This part drives a lathe spindle in the low speed range: it takes 93 N m from a gear hub fixed round it and passes it to an 84-tooth wheel of module 2.5, whose axis is 130 mm away. From the part's left end, the hub covers 0 to 103 mm, with a 40 mm bore and a key 8 x 7 x 50, and the wheel covers 103 to 131 mm. Part and hub slide together 52 mm to the left, out of mesh, on a 24.95 mm shaft whose 8 mm key stands 3 mm proud; the housing walls are 57 mm to the left of the datum and 137 to the right, everything runs in oil at up to 2,730 rpm, and 300 a year are needed.

An axis distance of 130 mm and 84 teeth of module 2.5 leave 20 teeth for the pinion. Its root is only 43.75 mm across, so a separate pinion on a 40 mm sleeve would have 1.9 mm of metal under its teeth. Pinion and sleeve are therefore one piece, 131 mm long.

The tooth force is 93 N m / 0.025 m = 3,700 N on 24 mm of full width. That calls for case-hardened 16MnCr5, turned, hobbed, rounded at the tooth ends, hardened and ground. The hob runs out freely, because the tooth roots lie 1.9 mm above the sleeve.

Square tooth ends would butt against the wheel's teeth and chip as the pinion slides into mesh. Before hardening, the right ends of these teeth are therefore rounded over 2 mm, and the wheel's designer is asked to round the left ends of the wheel's teeth alike. Of the 28 mm, 24 mm of full width then remain for the 3,700 N.

The sleeve is ground to 40.04 mm for a press fit in the gear hub, and a 50 mm key seat backs up the fit. This seat lies opposite the keyway in the 25 mm bore. On the same side, only 0.2 mm would remain between the two; as placed, 3.5 mm remains under the seat and 4.2 mm over the keyway.

The hub needs a gap to the wheel. It is 56 mm across, and the wheel's tips come within 130 - 107.5 = 22.5 mm of this part's axis, so with the hub's end at 103 mm, where the wheel begins, they rub on the outer 5.5 mm of that end. The hub's designer is therefore asked to make it 2 mm shorter there, to 101 mm. It is pressed on until its left end is flush with the sleeve's, which leaves 2 mm of bare sleeve before the pinion.

The part in build123d (millimetres):

```python
"""Back gear."""

import math
from functools import cache
from build123d import *

RIGHT = (1, 0, 0)
REAR = (0, 1, 0)
UP = (0, 0, 1)
ADD, CUT = Mode.ADD, Mode.SUBTRACT


def polar(radius, angle, centre=(0, 0)):
    return centre[0] + radius * math.cos(math.radians(angle)), centre[1] + radius * math.sin(math.radians(angle))


def about(middle, size):
    return middle - size / 2, middle + size / 2


def mid(span):
    return sum(span) / 2


def size(span):
    return span[1] - span[0]


KEY = {12: (4, 4, 2.5, 1.8), 15: (5, 5, 3, 2.3), 20: (6, 6, 3.5, 2.8), 25: (8, 7, 4, 3.3), 30: (8, 7, 4, 3.3), 38: (10, 8, 5, 3.3),
       32: (8, 7, 2, 5), 40: (8, 7, 4, 3.3), 102: (12, 8, 5, 3.3)}  # by shaft: width, height, depth in the shaft, in the hub
SLIP = 0.03
PRESS = 0.02
BACKLASH = 0.12
MAIN_MODULE = 2.5
BACK_X = (373, 395)
BULL_X = (476, 504)


def plane(axis, at):
    return {"x": Plane.YZ.offset(at), "y": Plane.XZ.offset(-at), "z": Plane.XY.offset(at)}[axis]


def outline(points):
    """A polygon; a third number rounds that corner."""
    with BuildSketch() as sketch:
        Polygon(*[p[:2] for p in points], align=None)
        for u, v, radius in (p for p in points if len(p) == 3):
            fillet(sketch.vertices().sort_by_distance((u, v, 0))[0], radius)
    return sketch.sketch


def push(sketch, axis, span, mode=ADD):
    extrude(plane(axis, min(span)) * sketch, amount=abs(size(span)), dir={"x": RIGHT, "y": REAR, "z": UP}[axis], mode=mode)


def prism(axis, span, points, mode=ADD):
    push(outline(points), axis, span, mode)


def pad(axis, span, us, vs, radius=0, mode=ADD):
    prism(axis, span, corners(us, vs, radius), mode)


def corners(us, vs, radius=0):
    return [(u, v, radius) if radius else (u, v) for u, v in ((us[0], vs[0]), (us[1], vs[0]), (us[1], vs[1]), (us[0], vs[1]))]


def block(xs, ys, zs, mode=ADD):
    pad("z", zs, xs, ys, mode=mode)


def boss(axis, span, spots, d, mode=ADD):
    with BuildSketch() as sketch:
        with Locations(*spots):
            Circle(d / 2)
    push(sketch.sketch, axis, span, mode)


def drill(axis, span, spots, d):
    boss(axis, span, spots, d, CUT)


def turned(points, mode=ADD):
    revolve(Plane.XZ * outline(points), Axis.Z, mode=mode)


def stepped(start, *steps, bore=0, edge=0.5):
    """A shaft or hub along z: each step is (diameter, where it ends); both ends are chamfered."""
    points, z = [], start
    for d, end in steps:
        points += [(d / 2, z), (d / 2, end)]
        z = end
    (first, _), (last, _) = points[0], points[-1]
    turned([(bore / 2, start), (first - edge, start), (first, start + edge), *points[1:-1], (last, z - edge), (last - edge, z), (bore / 2, z)])


def keyway(shaft, span, side=1):
    width, _, _, deep = KEY[shaft]
    block((0, side * (shaft / 2 + deep)), about(0, width + SLIP), span, CUT)


def keyseat(shaft, span, side=1, play=0, out=0):
    """out: how far it goes on through a hub round the shaft."""
    width, _, deep, _ = KEY[shaft]
    with BuildSketch() as sketch:
        with Locations((0, mid(span))):
            SlotOverall(size(span), width + play, rotation=90)
    push(sketch.sketch, "x", (side * (shaft / 2 - deep), side * (shaft / 2 + out)), CUT)


@cache
def tooth_outline(module, count, shift=0):
    """Involute teeth of 20 degrees, one of them on +x."""
    pitch, pressure = module * count / 2, math.radians(20)
    middle, thick = pitch + shift * module, module * (math.pi / 2 + 2 * shift * math.tan(pressure)) - BACKLASH
    base, tip, root = pitch * math.cos(pressure), middle + module, middle - 1.25 * module
    foot = base if base > root + 0.2 else root

    def half(r):
        roll = math.acos(min(base / r, 1))
        return math.degrees(thick / (2 * pitch) + math.tan(pressure) - pressure - math.tan(roll) + roll)

    with BuildLine() as tooth:
        for side in (-1, 1):
            ThreePointArc(*[polar(r, side * half(r)) for r in (foot, middle, tip)])
            if foot > root:
                Line(polar(root, side * half(foot)), polar(foot, side * half(foot)))
        Line(polar(tip, -half(tip)), polar(tip, half(tip)))
        Line(polar(root, half(foot)), polar(root, 360 / count - half(foot)))
    with BuildSketch() as sketch:
        make_face([edge.rotate(Axis.Z, 360 * k / count) for k in range(count) for edge in tooth.edges()])
    return sketch.sketch


def teeth(module, count, span):
    push(tooth_outline(module, count), "z", span)


AXIS = [(0, 0)]

long = BULL_X[1] - BACK_X[0]
with BuildPart() as rounding:  # what is milled off the right end of one tooth, over 2 mm; the wheel's tips stay outside 22.5
    prism("x", (22, 28), [(-2.2, long - 2), (0, long + 0.4, 1), (2.2, long - 2), (2.2, long + 1), (-2.2, long + 1)])
with BuildPart() as gear:
    stepped(0, (40 + 2 * PRESS, long))
    teeth(MAIN_MODULE, 20, (long - size(BULL_X), long))
    add([rounding.part.rotate(Axis.Z, 360 * k / 20) for k in range(20)], mode=CUT)  # these ends slide into mesh
    drill("z", (0, long), AXIS, 25)
    keyway(25, (0, long))
    keyseat(40, (25, 75), -1)

result = gear.part
```
